- Holds the outer race of a wrist bearing in its aluminium housing, and carries the lip seal in front of it.
- Datum: z along the joint's axis, out of the housing (mm).
- Race: 126 outside, 8 wide, corners chamfered 0.3, z 41–49. Its position must not depend on the housing's face, which lies at z 46.7.
- Housing: six M4 threads on a 137 circle, the first at 30°.
- Seal: 116 × 126 × 5, outer face at z 61.
- O-ring of 2 mm cord round the race, to keep grease in and water out.
- Tilting moment on the bearing: 40 N m.
- The fitter needs a mark at 0° to zero the joint.
- 300 a year, in paint mist.

Pressing on both race and housing would leave the clamping to chance. This ring touches the race alone, on a face from 120 to 126 mm across at z 49. Its back ends at z 47, so 0.3 mm stays open to the housing.

A shallow 126.03 mm recess fits over the race's edge. Behind that, a step 131 mm across makes room for the O-ring, 1.6 mm high with the housing's face, which squeezes the 2 mm cord by a fifth.

The recess alone would hardly centre the ring. It is 0.7 mm deep, and its own 0.3 mm chamfer and the race's leave 0.1 mm in contact. Even that is not sure: a bearing's corner size is a minimum, and one of 0.3 mm may run 1 mm along the race, past the whole recess. The seal would then sit off centre by as much as the screws' 4.5 mm holes allow, about 0.25 mm. A smaller chamfer in the recess would not cure this. So the fitter centres the ring with a cap before its screws are tightened. The seal's shaft ends level with the ring's front, and the seal fills the gap round it, so the cap has a spigot 3 mm long that enters the shaft's 112 mm bore, and a rim that fits over the ring's outside. It is open above the screws, and in the middle, where a gear stands out. With 0.1 mm of play at most on each of these two diameters, the ring sits within 0.05 + 0.05 = 0.1 mm of the shaft's centre. Its outside and its seal's bore are turned in one clamping, so the seal follows.

The front is bored 126 mm for the seal, 5 mm deep. The outside is 150 mm, which surrounds the screws' 7.5 mm counterbores.

At 40 N m the most loaded screw sees 2 × 40 / (6 × 0.0685) = 195 N, little for an M4.

C45 turned from tube gives a firm clamping face, but blackening slows rust only as long as it is kept oiled, and oil beside a spray gun craters the paint. So the ring is chemically nickel-plated instead, 0.01 mm thick. The model below shows it before plating, with the recess and the seal's bore turned 0.02 mm larger to allow for the nickel, at 126.05 and 126.02 mm. A shallow groove across the front is the zero mark.

The part in CadQuery (millimetres):

```python
"""J5 ring."""

import cadquery as cq

CLEAR = {3: 3.4, 4: 4.5, 5: 5.5, 6: 6.6, 8: 9, 10: 11, 12: 13.5}  # ISO 273
CAP_HEAD = {3: (5.5, 2.5), 4: (7, 3), 5: (8.5, 4), 6: (10, 5), 8: (13, 6), 10: (16, 8), 12: (18, 10)}  # ISO 4762: head, key
FINE = 0.03  # on the seat of a crossed roller bearing, H7
NICKEL = 0.01  # plated all over the ring; its recess and its seal's bore are turned larger by twice this
CLAMP_GAP = 0.3  # stays open between two pieces that clamp a race, whatever its width
LEAD = 0.5  # lead-in chamfer
TICK = (1.5, 0.5)
J5_RING = dict(d=150, z=(61, 47), circle=137, screw=4, count=6, turn=0, sink=3, seal=(116, 126, 5), bearing=(110, 126, 8), bearing_z=41, tick=0)
RING_GROOVE = (2.5, 1.6)  # the room of an O-ring round a race: width, height between the faces


def ring_profile(ring):
    """A bearing's clamp ring: it seats on the outer race alone, steel on steel, and a cap centres it while its screws are tightened. An O-ring closes the gap behind it, and its front carries the lip seal."""
    front, back = ring["z"]
    seal, (_, outer, width) = front - ring["seal"][2], ring["bearing"]
    race, lip = ring["bearing_z"] + width, (ring["seal"][0] + outer) / 2 - 1
    room, floor = outer + 2 * RING_GROOVE[0], back + RING_GROOVE[1] - CLAMP_GAP
    recess, bore = outer + FINE + 2 * NICKEL, ring["seal"][1] + 2 * NICKEL
    rim = ring["d"] / 2
    return [
        (bore / 2, front - 0.3),
        (bore / 2 + 0.3, front),
        (rim - 1, front),
        (rim, front - 1),
        (rim, back + LEAD),
        (rim - LEAD, back),
        (room / 2, back),
        (room / 2, floor),
        (recess / 2 + 0.3, floor),
        (recess / 2, floor + 0.3),
        (recess / 2, race),
        (lip / 2, race),
        (lip / 2, seal),
        (bore / 2, seal),
    ]


sizes = J5_RING
front = sizes["z"][0]

ring = cq.Workplane("XZ").polyline(ring_profile(sizes)).close().revolve(360, (0, 0, 0), (0, 1, 0))

# counterbores and screws
ring = (
    ring.faces(">Z")
    .workplane(origin=(0, 0, front))
    .polarArray(sizes["circle"] / 2, sizes["turn"] + 180 / sizes["count"], 360, sizes["count"])
    .cboreHole(CLEAR[sizes["screw"]], CAP_HEAD[sizes["screw"]][0] + 0.5, sizes["sink"])
)

# A tick across the front
start, end = sizes["d"] / 2 + 2, sizes["seal"][1] / 2 + 2
tick = (
    cq.Workplane("XY", origin=(0, 0, front))
    .center((start + end) / 2, 0)
    .slot2D(start - end + TICK[0], TICK[0])
    .extrude(-TICK[1])
    .rotate((0, 0, 0), (0, 0, 1), sizes["tick"])
)

result = ring.cut(tick)
```
